Three gearboxes in a toy robot each reduce a single-start worm by 324 to 1 with the same gear used in two places, on fixed 2 mm steel pins 10 mm apart, which makes 600,000 gears a year. With heights from the plane of the worm's axis, the first gear is driven by the worm (module 0.5, 5 mm pitch diameter, 9.9 mm from the pin) and has 14.3 mm between end faces at -5.4 and 8.9 mm; the second is driven by the first, lies between faces at -1.7 and 12.6 mm, and drives a 36-tooth output gear 11.5 mm away, whose teeth lie from 7.9 to 12.3 mm. The output takes 0.39 N m at most, when the slip clutch that two of the boxes drive through clicks over at its highest friction, which is 43 N at the last mesh, and the box is greased and closed.

With 36 teeth at the output, 324 splits into 30 × 3 × 3.6: a 30-tooth wheel and a 10-tooth pinion in one piece, moulded in acetal, which runs on steel pins with little grease.

The second place sets the lengths. The wheel is 3 mm wide, and the pinion is 7.2 mm long so that it reaches past the output gear's far edge. On the other side a 3.7 mm hub lifts the second wheel clear of the first. The hub is 3.9 mm across and passes the first wheel's rim with 0.2 mm to spare. Both places keep 0.2 mm at each end.

Ten teeth would be weak at the root, so the pinion's profile is shifted out by 0.3 module and the wheel's in by as much, which keeps the centre distance. The bore is cored from both ends: 2.08 mm in the middle, a little wider outside, so that each core pin draws. About 0.9 mm of wall is left under the pinion's teeth.

The model, in CadQuery:

```python
"""Compound gear."""

import math
import cadquery as cq

PIN_DRAFT = 0.6  # degrees, on the hub and the bore
MODULE = 0.5
BACKLASH = 0.1
SHIFT = 0.3  # profile shift: out on the ten-tooth pinions, in on their wheels, so that both bear the clutch's slip
WHEEL_TEETH = 30
PINION_TEETH = 10
GEAR_W = 3
GEAR_STEP = 3.7
PINION_L = 7.2
GEAR_PIN_D = 2


def tan(angle):
    return math.tan(math.radians(angle))


def polar(radius, angle):
    return radius * math.cos(math.radians(angle)), radius * math.sin(math.radians(angle))


LEAD = math.pi * MODULE
HUB_FOOT = -GEAR_W / 2 - GEAR_STEP


def toothed(teeth, z0, z1, shift=0):
    """A 20 degree involute spur gear, with a tooth on +X."""
    pitch = MODULE * teeth / 2
    base, tip, root = pitch * math.cos(math.radians(20)), pitch + min(1 + shift, 1.2) * MODULE, pitch + (shift - 1.25) * MODULE
    low = max(base, root + 0.05)

    def half_angle(r):
        roll = math.acos(min(base / r, 1))
        return math.degrees((LEAD + 4 * shift * MODULE * tan(20) - BACKLASH) / (4 * pitch) + tan(20) - math.radians(20) - math.tan(roll) + roll)

    outline = cq.Workplane("XY", origin=(0, 0, z0)).moveTo(*polar(low, -half_angle(low)))
    for k in range(teeth):
        middle, step = 360 * k / teeth, 360 / teeth
        rising, falling = ([polar(r, middle + side * half_angle(r)) for r in (low, (low + tip) / 2, tip)] for side in (-1, 1))
        outline = (
            outline.threePointArc(rising[1], rising[2])
            .lineTo(*falling[2])
            .threePointArc(falling[1], falling[0])
            .lineTo(*polar(root, middle + half_angle(low)))
            .lineTo(*polar(root, middle + step - half_angle(low)))
            .lineTo(*polar(low, middle + step - half_angle(low)))
        )
    return outline.close().extrude(z1 - z0)


def turned(points):
    """A solid of revolution about Z, from (radius, z) points."""
    return cq.Workplane("XZ").polyline(points).close().revolve(360, (0, 0, 0), (0, 1, 0))


hub_r = 3.9 / 2
hub = turned([
    (0, -GEAR_W / 2),
    (hub_r, -GEAR_W / 2),
    (hub_r - GEAR_STEP * tan(PIN_DRAFT), HUB_FOOT),
    (0, HUB_FOOT),
])

# cored from both ends
bore_r = (GEAR_PIN_D + 0.08) / 2
bottom, top = HUB_FOOT - 1, GEAR_W + PINION_L
bore = turned([
    (0, bottom),
    (bore_r - bottom * tan(PIN_DRAFT), bottom),
    (bore_r, 0),
    (bore_r + top * tan(PIN_DRAFT), top),
    (0, top),
])

result = (
    toothed(WHEEL_TEETH, -GEAR_W / 2, GEAR_W / 2, -SHIFT)
    .union(toothed(PINION_TEETH, GEAR_W / 2, GEAR_W / 2 + PINION_L, SHIFT))
    .union(hub)
    .cut(bore)
)
```
